The rotor of our outrunner motor needs a ring that holds its magnets and closes their magnetic circuit. All heights are from the motor's mounting face.

Twenty-eight magnets, each 4.8 mm wide and about 2.1 mm thick, are bonded inside the ring between 9 and 24. Their outer faces lie on a 56.95 mm circle. The aluminium bell has a spigot of 56.95 mm from 24.2 up to 27.5, where its 61 mm rim rests on the ring; both joints are bonded with a thin film. Below, the fixed base reaches up to 5.5, and the ring must turn clear of it.

The rotor turns at up to 6,200 rpm with 1.8 N m at peak. Cooling air from outside brings dust and damp. Four motors per aircraft make 800 rings a year.

Flux from each magnet splits and runs through the ring to its neighbours, so the ring must be magnetic steel and thick enough. S235 is cheap, turns easily and carries about 1.6 T before it saturates.

The bore is 57 mm, which leaves 0.025 mm a side for adhesive. With an outside of 61 mm, flush with the bell's rim, the wall is 2 mm. Half a magnet is 2.4 mm wide; at about 1.1 T its flux through the thinnest 1.75 mm of wall gives 1.5 T. The load from rotation is small beside that.

The ring runs from 6 to 27.5. Its lower edge clears the base by 0.5 mm and covers the magnets' ends by 3 mm. The upper end takes the bell's spigot, with a 0.3 mm chamfer to start it. Nine grooves, 0.8 mm wide and 0.25 mm deep, run round the outside. Paint protects the steel, and the bonding faces are masked.

The part in FreeCAD (millimetres):

```python
"""Flux ring."""

import FreeCAD as App
import Part
from FreeCAD import Vector

RING_D, RING_BORE, RING_Z, RING_TOP = 61, 57, 6, 27.5
GROOVES, GROOVE_PITCH, GROOVE_W, GROOVE_DEPTH, GROOVE_Z = 9, 2, 0.8, 0.25, 8.5


def lathe_profile(points):
    """The half section of a round piece, from (diameter, z) corners."""
    corners = [Vector(d / 2, 0, z) for d, z in points]
    return Part.Face(Part.makePolygon(corners + corners[:1]))


GROOVE_LEVELS = [GROOVE_Z + k * GROOVE_PITCH for k in range(GROOVES)]
RING_INSIDE = [(RING_BORE + 0.6, RING_TOP), (RING_BORE, RING_TOP - 0.3), (RING_BORE, RING_Z)]

ring_outside = [(RING_D, RING_Z)]
for z in GROOVE_LEVELS:
    ring_outside += [
        (RING_D, z),
        (RING_D - 2 * GROOVE_DEPTH, z),
        (RING_D - 2 * GROOVE_DEPTH, z + GROOVE_W),
        (RING_D, z + GROOVE_W),
    ]
ring_outside.append((RING_D, RING_TOP))

result = lathe_profile(ring_outside + RING_INSIDE).revolve(Vector(0, 0, 0), Vector(0, 0, 1), 360)
Part.show(result)
```
